A toy drone's battery module slides in against two spring contacts. This piece is the fixed half: it brings one pole from a small circuit board inside the module to the outside of its front wall.

Datum: the top face of the board, at the centre of the piece's solder hole; mm.

- Hole 1.3 across; board 0.8 thick.
- Front wall: 1 thick, outer face 3.3 ahead of the hole.
- Notch in the wall: 5.6 wide, floor 5.3 up. A lid closes over it at 5.9.
- The spring, 5 wide, presses with 1 to 1.5 N on the outside, about 0.3 below the datum, after sliding into place.
- The module's underside is 3.3 below the datum.
- Current: 3.6 A steady, 8.4 A at most.
- The wall, not the solder, should take the spring's push.
- 400,000 a year.

A strip bent over the wall like a clip meets the whole brief with one piece. It is stamped from brass C260, 0.2 mm thick, which conducts well, solders easily and takes tight bends of 0.3 mm inside radius. It is silver-plated, because bare brass tarnishes, and a push of 1 N does not reliably keep a tarnished joint's resistance low.

The outer leg is 5 wide, as wide as the spring, and lies flat on the wall's face, so the wall backs it against the push. It reaches 2.2 below the datum, well past the point of contact.

The bridge passes 0.3 above the notch's floor and 0.1 below the lid. The clip therefore never rests on the notch, and the soldered pin alone holds its height. Until then nothing does: the inner leg's shoulders end 0.7 above the board, and the pin has about 0.3 of play fore and aft in its hole. A jig must hold the clip during soldering, with its shoulders 0.7 above the board and the inside of its outer leg 3.3 ahead of the hole.

The inner leg narrows to a pin 1 mm wide and 2.4 long, which stands 0.9 out of the board's underside for soldering. The pin is the smallest section, 0.2 mm². Its resistance is about 0.7 milliohm, so even 8.4 A loses only some 6 mV.

The part in CadQuery (millimetres):

```python
"""Battery contact. A clip over the module's front wall, with a pin down into its circuit board.

y points ahead and z up; the brief's datum is at (0, 4.7, 17.9).
"""

import cadquery as cq

BATTERY_Z = (14.6, 24.8)
BATTERY_FRONT = 8
LID_THICK = 1
CONTACT_WIDTH = 5
CONTACT_THICK = 0.2

TRAY_RIM = BATTERY_Z[1] - LID_THICK
CLIP_RADIUS, CLIP_FACE, CLIP_BACK, CLIP_PIN = 0.3, 7.5, 4.6, (1, 2.4)
CLIP_TOP = TRAY_RIM - 0.6
CLIP_PIN_Y = BATTERY_FRONT - 3.3
CLIP_SPAN = BATTERY_FRONT - CLIP_PIN_Y - CONTACT_THICK / 2 - 2 * CLIP_RADIUS
CLIP_OUTER_RADIUS = CLIP_RADIUS + CONTACT_THICK

contact = (
    cq.Workplane("YZ")
    .moveTo(CLIP_PIN_Y - CONTACT_THICK / 2, CLIP_TOP - CLIP_BACK - CLIP_PIN[1])
    .vLine(CLIP_BACK + CLIP_PIN[1])
    .tangentArcPoint((CLIP_OUTER_RADIUS, CLIP_OUTER_RADIUS))
    .hLine(CLIP_SPAN)
    .tangentArcPoint((CLIP_OUTER_RADIUS, -CLIP_OUTER_RADIUS))
    .vLine(-CLIP_FACE)
    .hLine(-CONTACT_THICK)
    .vLine(CLIP_FACE)
    .tangentArcPoint((-CLIP_RADIUS, CLIP_RADIUS))
    .hLine(-CLIP_SPAN)
    .tangentArcPoint((-CLIP_RADIUS, -CLIP_RADIUS))
    .vLine(-CLIP_BACK - CLIP_PIN[1])
    .close()
    .extrude(CONTACT_WIDTH / 2, both=True)
)

# The back is cut away on both sides of the pin
beside_pin = (
    cq.Workplane("XY", origin=(0, CLIP_PIN_Y, CLIP_TOP - CLIP_BACK))
    .moveTo(CLIP_PIN[0] / 2 + CONTACT_WIDTH / 2, 0)
    .rect(CONTACT_WIDTH, 2)
    .extrude(-CLIP_PIN[1] - 1)
)

result = contact.cut(beside_pin).cut(beside_pin.mirror("YZ"))
```
